This gear links two stages of a small car's gearbox while it idles on the output shaft, which turns more slowly inside it. Measured from the case's inner face, the PA6 shaft widens from 5.48 mm at 8.5 mm to 5.58 mm at 14.5 mm, where its own gear begins; a rest lies at 8.4 mm. On an axis 11.25 mm away, a 9-tooth acetal pinion, module 0.5, shift +0.4, drives the part from 6.65 to 12.4 mm, and must be slowed 4 times. Above that pinion, a 28-tooth acetal gear, shift −0.1, lies from 12.5 to 14.1 mm and takes 7.1 N at stall; it turns 1.75 times slower than this part. The case leaves a radius of 10.1 mm. Yearly need: 20,000.

Slowing 9 teeth by 4 takes 36, and 28 teeth at 1.75 call for 16. The 36-tooth wheel is 18.85 mm over its tips and clears the case by 0.7 mm.

Sixteen teeth also leave room for the shaft. The pinion's root circle is 7.1 mm and the bore at most 5.73 mm, so 0.69 mm of wall remains below the top chamfer. The bore follows the shaft's taper with 0.15 mm of play, so the gear runs true along its whole length.

Both neighbours are acetal, so I mould it in PA6. The wheel is 2.7 mm wide. The pinion ends at 14.4 mm, 0.1 mm short of the output gear, and shares 1.6 mm with the 28-tooth gear. With a form factor of 0.3 its roots see 7.1 / (1.6 × 0.5 × 0.3) = 30 MPa. PA6 bears that for a stall of seconds. The shaft inside is PA6 too, so the bore depends on grease.

The model, in CadQuery:

```python
"""Second gear. Idles on the output shaft, whose draft its bore follows."""

import math
import cadquery as cq

BOX_T = 18.8
SHAFT_D = 5.4
SHAFT_OUT = 9
IDLER_RUN = 0.15
LEAD_IN = 0.3  # on bores and shaft ends
MODULE = 0.5
BACKLASH = 0.1
STAGES = ((9, 36), (16, 28), (14, 30))  # teeth of pinion and wheel, from the crown gear on
TOOTH_FORMS = {8: (0.4, 0.8, 1.25), 9: (0.4, 0.9, 1.55), 36: (-0.4, 1.25, 1.25), 16: (0.6, 0.95, 1.5), 28: (-0.1, 1.2, 1.25), 14: (0.5, 0.95, 1.45), 30: (0, 1.15, 1.3)}
SECOND_Z = (8.5, 11.2, 14.4)  # underside, top of the wheel, top of the pinion
OUTPUT_Z = (14.5, 17.2)


def tan(degrees):
    return math.tan(math.radians(degrees))


def polar(radius, degrees):
    return radius * math.cos(math.radians(degrees)), radius * math.sin(math.radians(degrees))


def tooth_angle(teeth, radius):
    """Half the angle that an involute tooth takes up at a radius, at 20 degrees of pressure angle."""
    pitch_r, pressure, shift = MODULE * teeth / 2, math.radians(20), TOOTH_FORMS[teeth][0]
    local = math.acos(min(pitch_r * math.cos(pressure) / radius, 1))
    thick = MODULE * (math.pi / 2 + 2 * shift * math.tan(pressure)) - BACKLASH / 2
    return thick / 2 / pitch_r + math.tan(pressure) - pressure - math.tan(local) + local


def gear(teeth, bottom, top, gap_on_x=False):
    """An involute gear with a tooth, or else a gap, on +x."""
    pitch_r, (shift, addendum, dedendum) = MODULE * teeth / 2, TOOTH_FORMS[teeth]
    root, tip = pitch_r + MODULE * (shift - dedendum), pitch_r + MODULE * (shift + addendum)
    foot = pitch_r * math.cos(math.radians(20))
    radii = (root, foot, (foot + tip) / 2, tip)
    outline = cq.Workplane("XY", origin=(0, 0, bottom))
    for k in range(teeth):
        middle = (k + gap_on_x / 2) * 360 / teeth
        rise, fall = ([polar(r, middle + way * math.degrees(tooth_angle(teeth, r))) for r in radii] for way in (-1, 1))
        outline = outline.lineTo(*rise[0]) if k else outline.moveTo(*rise[0])
        outline = (
            outline.lineTo(*rise[1])
            .threePointArc(rise[2], rise[3])
            .lineTo(*fall[3])
            .threePointArc(fall[2], fall[1])
            .lineTo(*fall[0])
        )
    return outline.close().extrude(top - bottom)


def shaft_diameter(z):
    """The output shaft is drafted both ways from its gear, and has the TT pattern's size at the wheel's end."""
    from_gear = max(z - OUTPUT_Z[1], OUTPUT_Z[0] - z, 0)
    return SHAFT_D + 2 * (BOX_T + SHAFT_OUT - OUTPUT_Z[1] - from_gear) * tan(0.5)


wheel = STAGES[0][1]
pinion = STAGES[1][0]
bores = [shaft_diameter(z) + IDLER_RUN for z in (SECOND_Z[0], SECOND_Z[2] - LEAD_IN)]

bottom, step, top = SECOND_Z
bore = (
    cq.Workplane("XZ")
    .polyline([(0, bottom), (bores[0] / 2, bottom), (bores[1] / 2, top - LEAD_IN), (bores[1] / 2 + LEAD_IN, top), (0, top)])
    .close()
    .revolve(360, (0, 0), (0, 1))
)

result = gear(wheel, bottom, step).union(gear(pinion, step, top, gap_on_x=True)).cut(bore)
```
